Datum: middle of the floor opening, x across, y to the rear, in mm.

- Closes a service opening in a patrol robot's floor, carries its power electronics and cools them.
- Opening: 354 × 209, corners R10, in sheet steel. M5 nuts at (±186, ±113.5), (±186, 0), (±62, ±113.5).
- Between floor and plate: a foam gasket 18 wide, squeezed from 3 to 2.
- Units on top, 1.7 kg in all, each held at two M4 points: (151, −41.5) and (19, −81.5); (−19, −41.5) and (−151, −81.5); (163, 60.5) and (77, 22.5); (−77, 60.5) and (−163, 22.5); (60, 35.5) and (−60, −0.5); (41, 81.5) and (−41, 77.5).
- Heat: about 15 W on average.
- The floor's underside is 85 above the ground; nothing may hang below 70.
- Spray, grit and stones from below. It must come off from below with the units on it.
- 100 a year.

One flat plate does all three jobs, because its underside is already in the outside air. I take 5052 aluminium, which conducts heat well and stands spray unpainted.

The plate covers the opening plus the gasket's 18 mm all round: 390 × 245 mm. That is 0.096 m². Left bare and facing down, it gives off only about 4 W/m²K while the robot stands in still air, and 15 W would warm it by about 39 K. So its underside must be painted, once the studs are in: it then radiates as well, gives off about 8 W/m²K and warms by about 20 K. No fins are needed, and none could catch on the ground.

It is 4 mm thick, which leaves it stiff between screws that are at most 124 mm apart and lets it take a knock from a stone. With 2 mm of gasket above, its underside lies 79 mm over the ground, and the screw heads stay above 70.

The outline and the ten 5.5 mm screw holes are laser cut. The twelve 4 mm holes take pressed-in studs, so they are drilled in a jig for a true size. With studs, the units are nutted on from above at the bench, and the whole stage goes up into the floor as one.

The model, in CadQuery:

```python
"""Belly plate. Carries the drivers and converters on studs, gives their heat to the air, and comes off from below.

The origin is on the plate's underside, 344.5 ahead of the middle of the floor opening, which thus lies at y = 344.5.
"""

import cadquery as cq


def mirrored(*points):
    """Each point, and its twin on the other side of x = 0."""
    return [(side * x, y) for x, y in points for side in ((1, -1) if x else (1,))]


def rim_screws(x, ends, band, spread=None):
    """Ten points along the middle of a band that goes round an opening; the two inner ones in front may be spread."""
    side, front, rear = x + band / 2, ends[0] - band / 2, ends[1] + band / 2
    return mirrored((side, front), (side, (front + rear) / 2), (side, rear), (spread or side / 3, front), (side / 3, rear))


SIDES = (1, -1)
CLEAR = {2: 2.4, 3: 3.4, 4: 4.5, 5: 5.5, 6: 6.6, 8: 9, 10: 11}
FOAM_W = 18
HATCH_X = 177
BELLY_Y = (240, 449)
BELLY_T = 4
BELLY_SCREWS = rim_screws(HATCH_X, BELLY_Y, FOAM_W)
UNIT_EAR = 12
HEAT_UNITS = {  # middle x and y of each copy; length and width
    "Servo driver": ([(85, 283), (-85, 283)], (120, 76)),
    "Converter 24 V": ([(120, 386)], (74, 74)),
    "Converter 12 V": ([(-120, 386)], (74, 74)),
    "Contactor": ([(0, 362)], (108, 72)),
    "Precharge unit": ([(0, 424)], (70, 40)),
}


def unit_ears(name):
    length, width = HEAT_UNITS[name][1]
    return [(s * (length + UNIT_EAR) / 2, s * max(width / 2 - 18, 0)) for s in SIDES]


def unit_screws(units):
    return [(x + dx, y + dy) for name, (places, _) in units.items() for x, y in places for dx, dy in unit_ears(name)]


plate = (
    cq.Workplane("XY", origin=(0, sum(BELLY_Y) / 2, 0))
    .box(2 * (HATCH_X + FOAM_W), BELLY_Y[1] - BELLY_Y[0] + 2 * FOAM_W, BELLY_T, centered=(True, True, False))
    .edges("|Z")
    .fillet(10)
    .copyWorkplane(cq.Workplane("XY", origin=(0, 0, BELLY_T)))
    .pushPoints(BELLY_SCREWS)
    .hole(CLEAR[5])
    .pushPoints(unit_screws(HEAT_UNITS))
    .hole(4)
)

result = plate
```
